This member spans a bottle filler's portal, held from behind at x = ±235 mm from the middle by M5 screws 22 mm either side of those points, and guides a 1 kg nozzle carriage on four 24 mm V-tyred wheels whose axles stand 20.35 mm before and behind its centre line. A 6 mm wide belt, 13.5 mm over its two runs and centred on the wheels' height, must pass lengthwise between a 16 mm pulley at x = -317.5 and an 18 mm idler at x = 332; the idler's plate is held in front by M5 slot nuts, 10 mm long, at x = 298 and 309, 20 mm below the wheels' height. Bottle necks pass 32 mm below that height, the sag should stay under 0.1 mm, perfume vapour is about, and 60 are needed a year.

Wheels, slot nuts and belt all ask for grooves, and a 20 x 40 V-slot extrusion in 6063-T6 already has them. It needs sawing to length and nothing more.

It stands on edge, with the wheels in its upper side slots. The upper belt run then lies in the top slot and the lower run passes through the hollow between the two cells, so the belt takes no room outside the section. The underside is 30 mm below the wheels' height and clears the necks by 2 mm.

Stiffness is ample. With about 48,000 mm⁴, 10 N in the middle of 470 mm gives 10 x 470³ / (48 x 69,000 x 48,000) = 0.0065 mm.

The length is 600 mm, from x = -283 to 317. On the right that covers the last slot nut, which ends at 314, and stops 6 mm short of the idler's flange. On the left it clears the pulley by 26 mm.

CAD program (FreeCAD, mm):

```python
"""Beam. x = 0 is its left end, which stands at x = -283 in the portal; z = 0 is its mid-height, 10 mm below the wheels' height."""

import FreeCAD as App
import Part
from FreeCAD import Vector

CELL, SLOT_LIP, SLOT_DEPTH, SLOT_MOUTH, PORT_D = 20, 1.8, 6.1, 6.2, 4.2
BEAM_LENGTH = 600
X_AXIS = Vector(1, 0, 0)


def outline(*corners):
    """A closed outline through corners (y, z), as a face at x = 0."""
    points = [Vector(0, y, z) for y, z in corners]
    return Part.Face(Part.makePolygon(points + points[:1]))


def v_slot(cells, length):
    """Length of the 20-series V-slot extrusion, one or two cells high."""
    lip, core = CELL / 2 - SLOT_LIP, CELL / 2 - SLOT_DEPTH
    half = [(CELL / 2, SLOT_MOUTH / 2 + 1.5), (CELL / 2 - 1.5, SLOT_MOUTH / 2), (lip, SLOT_MOUTH / 2), (lip, 5.5), (6.6, 5.5), (core, 2.8)]
    slot = outline(*half, *[(y, -z) for y, z in half[::-1]]).extrude(X_AXIS * length)
    middles = [(i - (cells - 1) / 2) * CELL for i in range(cells)]

    bar = Part.makeBox(length, CELL, cells * CELL, Vector(0, -CELL / 2, -cells * CELL / 2))
    bar = bar.makeFillet(1.5, [e for e in bar.Edges if e.BoundBox.XLength > length / 2])

    cuts = [Part.makeCylinder(PORT_D / 2, length, Vector(0, 0, m), X_AXIS) for m in middles]
    for m, a in [(m, a) for m in middles for a in (0, 180)] + [(middles[-1], 90), (middles[0], -90)]:
        cuts.append(slot.rotated(Vector(0, 0, 0), X_AXIS, a).translated(Vector(0, 0, m)))
    if cells == 2:
        side = [(2.8, -SLOT_DEPTH), (6.2, -2.7), (lip, -2.7), (lip, 2.7), (6.2, 2.7), (2.8, SLOT_DEPTH)]
        cuts.append(outline(*side, *[(-y, -z) for y, z in side]).extrude(X_AXIS * length))
    return bar.cut(cuts)


result = v_slot(2, BEAM_LENGTH)
Part.show(result)
```
